We need the white rear cover of a robot's base, to frame a dark panel and keep hands and spilt drinks off the chassis. Six a year, no hard moulds. Datum: the base's middle on the floor.

- The front cover, which it must continue flush, is 520 mm wide outside with 60 mm corners. It reaches from 85 to 503 mm high and ends 48.5 mm ahead of the middle. The base ends 250 mm behind the middle.
- The chassis plates inside are 486 x 506 mm with 53 mm corners.
- The dark panel is 5 mm thick and wraps round the rear. It starts 6.5 mm behind the middle on both flanks, and reaches from 142.5 to 442.5 mm high with 54.5 mm corners.
- A 15 mm cable harness comes in over the rear edge, in the middle, and must get down to 461 mm.
- Nine ABS blocks, glued inside the cover, hold it: six are screwed to the chassis plates, and three only tie it to the panel.

It takes knocks from feet and furniture.

With no mould, a cover that curves only one way is best made from sheet. It is routed flat from 5 mm ABS, about 1,056 mm long, and bent hot over a form at its two corners. A laser would melt and char ABS this thick, and set free hydrogen cyanide. The wall matches the panel's, so both lie flush inside and out, and it stays 2 mm clear of the chassis plates.

The opening is 0.5 mm larger than the panel all round. What remains is a frame: a band 60 mm high along the top, one of 57 mm along the bottom, and a post 53.5 mm wide at the front of each flank. The 55 mm corners of the opening keep cracks from starting where band and post meet.

The front edges stop 1 mm short of the front cover. A slot 16 mm wide and 42 mm deep in the rear edge takes the harness. It is open at the top, so the cover can go on after the harness is laid. Only 18 mm of the band is left below it, and from a square lower corner a knock could start a crack through it. Both lower corners therefore have a 3 mm radius, which a 6 mm cutter leaves. The round harness clears them and still gets down to 461 mm.

CAD program (CadQuery, mm):

```python
"""Rear surround."""

import cadquery as cq

SEAM = 0.5  # half the gap at a joint or between covers
BASE_L, BASE_W, BASE_R, SKIRT_Z, RIM_Z, SKIN = 500, 520, 60, 85, 503, 5
SEAM_X = 48  # where the front and rear covers meet
WINDOW_X = 54
WINDOW_Z = 142
WINDOW_R = 55
REAR_WINDOW_TOP = 443
REAR_SLOT = (16, 42)
SLOT_R = 3  # in the slot's lower corners, against cracks; a 6 mm cutter leaves it


def base_block(inset):
    return (
        cq.Workplane("XY", origin=(0, 0, SKIRT_Z))
        .rect(BASE_L - 2 * inset, BASE_W - 2 * inset)
        .extrude(RIM_Z - SKIRT_Z)
        .edges("|Z")
        .fillet(BASE_R - inset)
    )


def base_skin(seam):
    rear = cq.Workplane("XY", origin=(seam + SEAM, 0, SKIRT_Z)).box(
        BASE_L, BASE_W + 20, RIM_Z - SKIRT_Z, centered=(False, True, False)
    )
    return base_block(0).cut(base_block(SKIN)).intersect(rear)


def window(seam, top):
    return (
        cq.Workplane("XY", origin=(seam + WINDOW_X, 0, WINDOW_Z))
        .box(BASE_L, 2 * BASE_W, top - WINDOW_Z, centered=(False, True, False))
        .edges("|Y")
        .fillet(WINDOW_R)
    )


seam = -SEAM_X
top = REAR_WINDOW_TOP
slot = REAR_SLOT
y = 0

slot_cutter = (
    cq.Workplane("XY", origin=(0, y, RIM_Z - slot[1]))
    .box(BASE_L, slot[0], slot[1], centered=(False, True, False))
    .edges("|X and <Z")
    .fillet(SLOT_R)
)

cover = base_skin(seam).cut(window(seam, top)).cut(slot_cutter)

result = cover
```
